Needed: the blade for a drone's clockwise rotors, seen from above. Two work on each rotor and fold sideways for transport.

- Lift: 53 N a blade in hover at 3,150 rpm, 100 N at 4,300 rpm.
- Pivot: 42 mm from the rotor's axis, on a steel sleeve 14 mm outside and 10 mm long, knurled, which the blade must hold for good.
- The hub leaves 10 mm for the root between two washers 20 mm across.
- Stops 22 mm wide stand 18 mm from the pivot, toward the rotor's axis. The root must turn past them until the blade has swung 92.5° either way.
- Folded, there is room for 430 mm from the pivot.
- Crop spray, sun, grit, the odd stalk.
- Broken blades are replaced in pairs, so they must match.
- 1,600 a year with the aircraft.

The blade reaches 390 mm from its pivot, for a rotor 864 mm across. Chord is greatest at 92 mm out, 76 mm (72 seen from above), and falls to 29 at the tip. Pitch falls from about 18° to 7° over the same length, because the tip moves faster.

I expect 90 g, centred 0.19 m from the axis. At 4,300 rpm that pulls 0.09 × 0.19 × 450² = 3.5 kN. The eye, 35 mm across, has 182 mm² beside the sleeve, so the mean stress is 19 MPa. The peak at the bore will be higher and needs a spin test.

Glass-filled nylon is moulded round the knurled sleeve, and one mould keeps the blades alike. A solid 10 mm root would sink and hold voids, so the eye is cored to a 4.4 mm web between two 4 mm hoops of full height, which carry the pull. The parting line follows the leading and trailing edges.

CAD program (build123d, mm):

```python
"""Blade CW."""

import math
from build123d import *

PROP_R, PIVOT_R = 432, 42
BLADE_EYE = 35
BLADE_ROOT = 10
BLADE_PAD = (21, 11)  # the eye runs out into the blade as a pad: where it ends, and its diameter there
EYE_WALL, EYE_WEB = 4, 4.4  # the eye is cored along its load path, between two hoops of full height
BLADE_SLEEVE = (14, 6.1, BLADE_ROOT)  # knurled and moulded in
BLADE_ROWS = [(4, 16.5, -16.5, 0, 0, 5.2, 5), (30, 20, -20, 1, -2, 5, 3.6), (60, 23, -32, 4, -9, 4.5, 1), (92, 27, -45, 6, -17, 4.5, 0.9),
              (200, 22, -35, 5, -7, 4.2, 0.9), (300, 17, -25, 4, -2.5, 3.4, 0.9), (PROP_R - PIVOT_R, 12, -17, 3, -0.5, 2.2, 0.9)]


def both_flanks(half):
    """A plan that is symmetric about y = 0."""
    return [*half, *[(x, -y) for x, y in reversed(half) if y]]


def aerofoil(row, hand):
    x, lead, trail, z_lead, z_trail, thick, land = row
    shape = [(0, 0), (0.04, 0.42), (0.14, 0.8), (0.33, 1), (0.6, 0.8), (0.85, 0.36), (1, 0)]  # along the chord, of the thickness
    upper = 0.5 if row is BLADE_ROWS[0] else 0.8
    faces = [[Vector(x, hand * (lead + (trail - lead) * s), z_lead + (z_trail - z_lead) * s + way * (land / 2 + share * (thick - land) * t)) for s, t in shape]
             for way, share in ((1, upper), (-1, 1 - upper))]
    steps = [0, 0.07, 0.18, 0.36, 0.61, 0.85, 1]
    return Wire([*(Edge.make_spline(f, parameters=steps) for f in faces), *(Edge.make_line(faces[0][k], faces[1][k]) for k in (0, -1))])


def blade_pad(wall=0.0):
    (reach, end), r = BLADE_PAD, BLADE_EYE / 2
    lean = math.asin((r - end / 2) / reach)
    with BuildSketch() as pad:
        Circle(r - wall)
        with Locations((reach, 0)):
            Circle(end / 2 - wall)
        Polygon(*both_flanks([(x + q * math.sin(lean), q * math.cos(lean)) for x, q in ((reach, end / 2 - wall), (0, r - wall))]), align=None)
    return pad.sketch


hand = -1

with BuildPart() as blade:
    with BuildSketch():
        add(blade_pad())
        with Locations((0.3 - BLADE_EYE / 2, 0)):
            Rectangle(BLADE_EYE, BLADE_EYE, align=(Align.MAX, Align.CENTER), mode=Mode.SUBTRACT)  # a flat for the gate
    extrude(amount=BLADE_ROOT / 2, both=True, taper=1)
    add(Solid.make_loft([aerofoil(row, hand) for row in BLADE_ROWS], ruled=True))
    for face in (Plane.XY, -Plane.XY):
        with BuildSketch(face.offset(-BLADE_ROOT / 2)):
            add(blade_pad(EYE_WALL))
            Circle(BLADE_SLEEVE[0] / 2 + EYE_WALL, mode=Mode.SUBTRACT)
        extrude(amount=(BLADE_ROOT - EYE_WEB) / 2, taper=1, mode=Mode.SUBTRACT)
    Cylinder(BLADE_SLEEVE[0] / 2, BLADE_ROOT, mode=Mode.SUBTRACT)

result = blade.part
```
